Positions run forward from the shaft's rear end, in mm.
- Keeps the rotor of a flooded underwater motor centred and stops it from leaving its bearings.
- Rotor base: aluminium, 5.0 bore, from 0 to 5.4. The propeller is screwed to this base, so the drive torque does not pass through the shaft.
- Plastic sleeve bearings, bore 5.0, at 5.5 to 9.5 and 31 to 35, wetted by the water.
- Collar, bore 5, from 35.1 to 41.1, with an M3 set screw at 38.1. It is fitted once the shaft is in its bearings and comes off for repair, when the shaft is drawn out rearward.
- 3,800 rpm both ways; 40 N pulls the shaft rearward against the collar.
- Salt water and sand.
- 2,400 a year.

Water is the only lubricant here, so the journal must neither rust nor scratch the plastic. I take 316 stainless, turned and then ground on the journal to 4.94 mm, which leaves 0.06 mm in the sleeves.

The rear 5.4 mm is the press seat, 5.05 mm over its knurl for the 5.0 bore. It ends where the rotor base ends, so the knurl never touches a bearing.

Under the set screw I turn a neck, 4.4 mm thick and 3.6 wide. The screw's tip drops in and has a shoulder to catch on if it slips. Any burr it raises stays below the journal's surface, so the shaft can still be drawn out through both sleeves. The neck is the weakest section, and 40 N over 15.2 mm² is only 2.6 MPa.

The length is 41 mm, level with the collar's front. Both ends have 0.3 mm chamfers for pressing and threading in.

CAD program (CadQuery, mm):

```python
"""Shaft. z points forward and the rear end is at z = -22, so a position from the rear end is z + 22."""

import cadquery as cq

LEAD_IN = 0.3
WEB_Z = (9.5, 12)
POST_END = -15.5
SHAFT_RUN_D = 4.94
SHAFT_PRESS_D = 5.05
SHAFT_Z = (-22, 19)
SHAFT_NECK_D, SHAFT_NECK_W = 4.4, 3.6
END_PLAY = 0.1
COLLAR_H = 6
COLLAR_Z = WEB_Z[1] + 1 + END_PLAY
BOSS_Z = POST_END - 1 - END_PLAY


def section(points):
    """A half section through points (r, z), to revolve about z."""
    return cq.Workplane("XZ").polyline(points).close()


(rear, front), run, press, neck = SHAFT_Z, SHAFT_RUN_D / 2, SHAFT_PRESS_D / 2, SHAFT_NECK_D / 2
screw = COLLAR_Z + COLLAR_H / 2

result = section([
    (0, rear), (press - LEAD_IN, rear), (press, rear + LEAD_IN), (press, BOSS_Z), (run, BOSS_Z),
    (run, screw - SHAFT_NECK_W / 2), (neck, screw - SHAFT_NECK_W / 2),
    (neck, screw + SHAFT_NECK_W / 2), (run, screw + SHAFT_NECK_W / 2),
    (run, front - LEAD_IN), (run - LEAD_IN, front), (0, front),
]).revolve(360, (0, 0, 0), (0, 1, 0))
```
